The last gear of a steering servo turns the horn, up to 1.3 N m when stalled, and is driven at 2.44:1 by a 16-tooth pinion of module 0.4 (shift +0.5) on 11 mm centres, whose teeth reach from 1.2 mm above this gear's underside to past 4 mm. Measured from that underside, a 6 x 10 x 3 bearing with a fixed inner ring lies at 0 to 3 mm and another with a fixed outer ring at 6.9 to 9.9; a 3 mm potentiometer shaft comes up the axis to 6.0, its split end 2.3 mm across the flats when free and sprung to 2 mm once fitted; and a horn with a 23-tooth, 5.9 mm spline and an M3 screw sits at the top, which ends at 14.4. The case wall is 8.3 mm from the axis, a 14.8 mm wheel passes at 4.5 to 6.5 mm on the pinion's axis, and stops from 4.4 mm up, 5.3 to 7 mm from the axis and with their faces 1 mm to the pinion's side of it, must end the travel at 90 degrees each way; 20,000 are needed a year.

Wheel, spline, slot and stop in one piece mean no joint in the torque's path. Milling all that from bar 20,000 times is slow, so I mould it in 420 stainless, hob the teeth, harden it and grind both bearing seats.

The ratio gives 39 teeth. With a shift of -0.5 they are 16.0 mm across and clear the wall by 0.3 mm. The lower bearing's outer ring turns, so it is pressed into the wheel's underside, where 2.1 mm of metal is left below the tooth roots. The upper ring is a push fit on a journal just under 6 mm.

Between them the hub is 6.6 mm across, 0.3 mm clear of the passing wheel. A lug 2 mm wide reaches out to 7 mm and meets the stops flat: 1,300 / 6.1 = 213 N at stall.

The slot has a flared mouth to gather the potentiometer's end. The spline's teeth run out in the journal's lead-in, so the mould draws off without an undercut.

The model, in CadQuery:

```python
"""Output gear, built up from its underside at z = 0. Heights named in capitals (_Z, _TOP) count from the servo's underside, 20.8 lower."""

from math import acos, cos, pi, radians, sin, sqrt, tan
import cadquery as cq

DRAFT = 0.5
FIT_PLAY = 0.1  # a side, wherever a face that stays as moulded locates a part
LEAD_IN = 0.3
STAGE_4 = (0.4, 16, 39, 0.5, 0.02)
PRESSURE_ANGLE = 20


def wheel_of(stage):
    return stage[0], stage[2], -stage[3], stage[4]


def tip_d(gear):
    module, count, shift, _ = gear
    return module * (count + 2 + 2 * shift)


FACE_GAP = 0.5
FIXED_GAP = 0.4
WHEEL_3_FACE = 2
WHEEL_3_Z = 25.3
SPLINE_TEETH, SPLINE_D, SPLINE_ROOT_D, SPLINE_LAND, SPLINE_CHAMFER = 23, 5.9, 5.3, 0.12, 0.4
SPLINE_Z = 31
SPLINE_TOP = 35.2
HORN_THREAD, HORN_PITCH, HORN_THREAD_L, HORN_DRILL_L = 3, 0.5, 5, 6  # the thread's crests are 2.5 across
OUTPUT_FACE, HUB_D = 4, 6.6
OUTPUT_Z = WHEEL_3_Z - FACE_GAP - OUTPUT_FACE
LUG_W = 2
LUG_R = 7
LUG_H = 2.4
BEARING_BORE, BEARING_D, BEARING_W = 6, 10, 3
UPPER_BEARING_Z = WHEEL_3_Z + WHEEL_3_FACE + FIXED_GAP
RING_RELIEF = 0.2
FLANGE_RELIEF_D = 8.4
JOURNAL_PLAY, SEAT_PRESS = 0.002, 0.01
JOURNAL_D, BEARING_SEAT_D = BEARING_BORE - JOURNAL_PLAY, BEARING_D - SEAT_PRESS
POT_SHAFT_D = 3
POT_FLATS = 2
POT_SHAFT_TOP = 26.8


def level(z):
    return cq.Workplane("XY", origin=(0, 0, z))


def drafted(corners, z, height, angle=DRAFT):
    """Extrudes a counterclockwise polygon from z, and leans its walls in by the draft angle."""
    up = cq.Vector(0, 0, 1)
    inset = height * tan(radians(angle))
    base = [cq.Vector(x, y, z) for x, y in corners]
    inward = [up.cross((b - a).normalized()) for a, b in zip(base, base[1:] + base[:1])]
    end = [
        p + (inward[i - 1] + inward[i]) * (inset / (1 + inward[i - 1].dot(inward[i]))) + up * height
        for i, p in enumerate(base)
    ]
    outlines = [base, end] + [[base[i - 1], base[i], end[i], end[i - 1]] for i in range(len(base))]
    faces = [cq.Face.makeFromWires(cq.Wire.makePolygon(points, close=True)) for points in outlines]
    return cq.Workplane(obj=cq.Solid.makeSolid(cq.Shell.makeShell(faces)))


def turned(outline):
    """Revolves an outline of (radius, z) about Z."""
    return cq.Workplane("XZ").polyline(outline).close().revolve(360, (0, 0), (0, 1))


def polar(r, angle):
    return r * cos(angle), r * sin(angle)


def teeth(gear):
    """The outline of an involute spur gear with rounded roots, with a tooth on +X."""
    module, count, shift, thinning = gear
    angle = radians(PRESSURE_ANGLE)
    base, tip = module * count / 2 * cos(angle), tip_d(gear) / 2
    root = tip - 2.25 * module
    half = (pi / 2 + 2 * shift * tan(angle) - thinning / module) / count + tan(angle) - angle
    start = max(root + 0.25 * module, base)
    radii = [start + (tip - start) * (k / 4) ** 1.5 for k in range(5)]
    flank = [(r, half - tan(acos(min(base / r, 1))) + acos(min(base / r, 1))) for r in radii]
    foot, land, step = flank[0][1], flank[-1][1], 2 * pi / count
    # Middle and end of each arc in turn: up one flank, over the tip, down the other flank, through the root
    tooth = [(r, -a) for r, a in flank[1:]]
    tooth += [(tip, 0), (tip, land)]
    tooth += flank[-2::-1]
    tooth += [(root, step / 2), (start, step - foot)]
    outline = cq.Workplane("XY").moveTo(*polar(start, -foot))
    for k in range(count):
        points = [polar(r, a + k * step) for r, a in tooth]
        for middle, end in zip(points[::2], points[1::2]):
            outline = outline.threePointArc(middle, end)
    return outline.close()


def serrations():
    step, land = 2 * pi / SPLINE_TEETH, SPLINE_LAND / SPLINE_D
    corners = [(SPLINE_D, -land), (SPLINE_D, land), (SPLINE_ROOT_D, step / 2 - land), (SPLINE_ROOT_D, step / 2 + land)]
    return [polar(d / 2, k * step + a) for k in range(SPLINE_TEETH) for d, a in corners]


def two_flats(z, play=0, grow=0):
    """The section of the potentiometer's shaft end, and with play at its round sides that of its slot; larger all round by grow."""
    r, y = POT_SHAFT_D / 2 + play + grow, POT_FLATS / 2 + grow
    x = sqrt(r**2 - y**2)
    return (
        level(z)
        .moveTo(x, -y)
        .threePointArc((r, 0), (x, y))
        .lineTo(-x, y)
        .threePointArc((-r, 0), (-x, -y))
        .close()
    )


journal_z, spline_z, top = UPPER_BEARING_Z - OUTPUT_Z, SPLINE_Z - OUTPUT_Z, SPLINE_TOP - OUTPUT_Z
slot_z, journal_top = BEARING_W + RING_RELIEF, journal_z + BEARING_W

# Spline with its chamfered end; its teeth run out in the journal's lead-in, so that the mould draws off them
spline = drafted(serrations(), journal_top, top - journal_top).cut(
    turned([(SPLINE_D / 2 - SPLINE_CHAMFER, top), (SPLINE_D / 2 + 1, top), (SPLINE_D / 2 + 1, top - SPLINE_CHAMFER - 1)])
)

# Wheel, hub, journal and stop lug
wheel = teeth(wheel_of(STAGE_4)).extrude(OUTPUT_FACE)
journal_r = JOURNAL_D / 2
hub = turned([(0, OUTPUT_FACE), (HUB_D / 2 + LEAD_IN, OUTPUT_FACE), (HUB_D / 2, OUTPUT_FACE + FIXED_GAP / 2), (HUB_D / 2, journal_z),
              (journal_r, journal_z), (journal_r, journal_top), (journal_r - RING_RELIEF, spline_z), (0, spline_z)])
lug = (
    level(OUTPUT_FACE)
    .circle(LUG_R)
    .extrude(LUG_H)
    .intersect(level(OUTPUT_FACE).center(-LUG_R, 0).rect(2 * LUG_R, LUG_W).extrude(LUG_H))
)
gear = spline.union(wheel).union(hub).union(lug)

# Seat of the lower bearing, and the slot for the potentiometer with a lead-in that closes its split end
seat_r = BEARING_SEAT_D / 2
gear = gear.cut(
    turned([(0, 0), (seat_r + LEAD_IN, 0), (seat_r, LEAD_IN), (seat_r, BEARING_W),
            (FLANGE_RELIEF_D / 2, BEARING_W), (FLANGE_RELIEF_D / 2, slot_z), (0, slot_z)])
)
gear = gear.cut(two_flats(slot_z, FIT_PLAY).extrude(POT_SHAFT_TOP + FIXED_GAP - OUTPUT_Z - slot_z))
mouth = [two_flats(slot_z, FIT_PLAY, LEAD_IN).val(), two_flats(slot_z + 2 * LEAD_IN, FIT_PLAY).val()]
gear = gear.cut(cq.Workplane(obj=cq.Solid.makeLoft(mouth, True)))

# Thread for the horn screw
gear = gear.cut(level(top).circle(HORN_THREAD / 2).extrude(-HORN_THREAD_L))
gear = gear.cut(level(top).circle((HORN_THREAD - HORN_PITCH) / 2).extrude(-HORN_DRILL_L))

result = gear
```
